This closes the bottom of a 44 mm camera head and joins it to its arm. Datum: head axis, underside z = 0, +y back.

- Arm below: seat from y 10.7 to the rim; two 2 mm screws from above at (±4.3, 16.2). Its harness plug, 5 × 2.8 mm, comes up at y 13.7. Its lid's tab, x −4.8 to −2.8, 1.6 mm wide, rises 1.5 mm at y 13.2.
- Shell above: 44 mm outside, 40.8 mm bore, starts at z 6; one 2 mm screw from behind at z 9.
- Inner frame: two 2 mm screws from the front at (±10.9, z 9), meeting this piece at y −12.1.
- Hand-swung cover: 3.2 mm pin on the axis, tip at z −0.35, on a springy tab whose top is at z −1.25. The tab snaps on sideways.

A knock brings 30 N at z 50, so 1.5 N m at the arm. Build rate: 300,000 a year.

I mould the cap in PC-ABS like a shallow cup, 5.9 mm high, with a 1.8 mm floor. Three lugs, 4.2 mm wide, rise to z 11.1 and take the horizontal screws; two slides make their pilot holes.

The 1.5 N m has to travel from the front lugs to the arm's screws at the back. Two ribs run that way across the floor, and a third crosses the front edge of the arm's seat, where the floor would bend. I still estimate 40 to 45 MPa against a yield of about 50, so it bears a short knock only.

Curved lips on both sides enter the shell's bore with 0.07 mm of clearance and centre it. A 5.6 × 3.3 mm slot passes the plug, and a small window holds the lid's tab. Underneath, a boss 1.2 mm high has a 3.5 mm socket for the pin and a 30° edge that helps the tab ride over.

The model, in OpenSCAD:

```openscad
// Head cap.

$fn = 96;

WALL = 1.8;
DRAFT = 0.6;
BOSS_DRAFT = 0.8;
PILOT = 1.6;
CLEAR = 2.3;
BOSS = 4.2;
FAN_Y = 9.5;
HEAD_AHEAD = 1.2;
ARM_SCREW_X = 4.3;
ARM_SCREW_Y = 15;
// the lid's upper end, and its tab in the cap
LID_LEG_Y = 12;
LID_LEG_W = 1.8;
LID_TAB_X = -4.8;
CAP_SLOT = [5.6, 3.3];  // passes a 4-way JST SH plug of 5 x 2.8
CAP_SLOT_Y = FAN_Y + HEAD_AHEAD + 3;
HEAD_R = 22;
CAP_H = 5.9;
SHELL_BORE = 20.4;
LUG_Z = 9;
LUG_L = 4.8;
LUG_X = 10.9;
LUG_Y = -12.1;
COVER_Z = [-2.6, 83.4];
TAB_T = 1.45;
TAB_TIP = 3.3;
PIN_D = 3.2;
PIN_PLAY = 0.15;
LEAD_IN = 30;
SLOPE = tan(DRAFT);
LUGS = [
    [-LUG_X, LUG_Y + LUG_L / 2],
    [LUG_X, LUG_Y + LUG_L / 2],
    [0, SHELL_BORE - 0.1 - LUG_L / 2]
];
EDGE_R = 0.4;
ROUND_FN = 240;  // facets of the large radii
eps = 0.01;

bore = HEAD_R - WALL;
top = LUG_Z + BOSS / 2;
socket = COVER_Z[0] + TAB_T - 0.05;  // of the cover's pivot, with a lead-in

// The solid that an outline of [radius, height] sweeps about z.
module turned(outline) {
    rotate_extrude($fn = ROUND_FN) polygon(outline);
}

// A convex outline that stands on the cap's floor and narrows upwards.
module drafted(h, draft) {
    translate([0, 0, WALL])
        hull() {
            translate([0, 0, -eps]) linear_extrude(eps) children();
            translate([0, 0, h - eps])
                linear_extrude(eps) offset(delta = -h * tan(draft)) children();
        }
}

// An opening through the cap's floor.
module floor_cut() {
    translate([0, 0, -eps]) linear_extrude(WALL + 2 * eps) children();
}

module shell() {
    foot_r = HEAD_R - CAP_H * SLOPE;
    edge_x = foot_r - EDGE_R * (1 - sin(DRAFT)) / cos(DRAFT);
    steps = 12;
    turned(concat(
        [[0, 0]],
        [for (i = [0:steps])
            let (a = -90 + (90 - DRAFT) * i / steps)
            [edge_x + EDGE_R * cos(a), EDGE_R + EDGE_R * sin(a)]],
        [
            [HEAD_R, CAP_H],
            [bore, CAP_H],
            [bore - (CAP_H - WALL) * SLOPE, WALL],
            [0, WALL]
        ]
    ));
}

// in both sides of the shell
module lips() {
    intersection() {
        turned([
            [SHELL_BORE - 1.35, WALL - eps],
            [SHELL_BORE - 0.07, WALL - eps],
            [SHELL_BORE - 0.07, CAP_H + 2],
            [SHELL_BORE - 0.3, CAP_H + 2.5],
            [SHELL_BORE - 1.25, CAP_H + 2.5]
        ]);
        drafted(top, BOSS_DRAFT) square([2 * HEAD_R, 16], center = true);
    }
}

// lead the head's weight and knocks from the frame's lugs to the arm
module ribs() {
    intersection() {
        union() {
            for (side = [0, 1])
                mirror([side, 0, 0])
                    drafted(LUG_Z - WALL, DRAFT)
                        polygon([
                            [9.6, LUG_Y + 3],
                            [10.8, LUG_Y + 3],
                            [7.3, HEAD_R],
                            [6.1, HEAD_R]
                        ]);
            // across the front edge of the arm's seat
            drafted(LUG_Z - WALL, DRAFT)
                translate([0, FAN_Y + HEAD_AHEAD + 0.4])
                    square([16, 1.4], center = true);
        }
        cylinder(r = SHELL_BORE - 0.1, h = top, $fn = ROUND_FN);
    }
}

module pivot_socket() {
    turned([
        [0, eps],
        [0, socket],
        [TAB_TIP - 0.9, socket],
        [TAB_TIP - 0.1, socket + 0.8 * tan(LEAD_IN)],
        [TAB_TIP - 0.1, eps]
    ]);
}

difference() {
    union() {
        shell();
        lips();
        ribs();

        // lugs for frame and shell
        for (p = LUGS)
            drafted(top - WALL, DRAFT)
                translate(p)
                    square([BOSS, LUG_L + 2 * SLOPE * (LUG_Z - WALL)], center = true);

        pivot_socket();
    }

    for (p = LUGS)
        translate([p[0], p[1], LUG_Z])
            rotate([90, 0, 0])
                cylinder(d = PILOT, h = LUG_L + 1, center = true);

    translate([0, 0, -WALL]) cylinder(r = PIN_D / 2 + PIN_PLAY, h = WALL);

    // for the arm's screws, the harness and the lid's tab
    for (x = [-ARM_SCREW_X, ARM_SCREW_X])
        floor_cut()
            translate([x, ARM_SCREW_Y + HEAD_AHEAD]) circle(d = CLEAR);
    floor_cut()
        translate([0, CAP_SLOT_Y])
            offset(r = 0.6) offset(delta = -0.6) square(CAP_SLOT, center = true);
    floor_cut()
        translate([LID_TAB_X / 2 - 0.05, LID_LEG_Y + HEAD_AHEAD])
            square([-LID_TAB_X, LID_LEG_W], center = true);
}
```
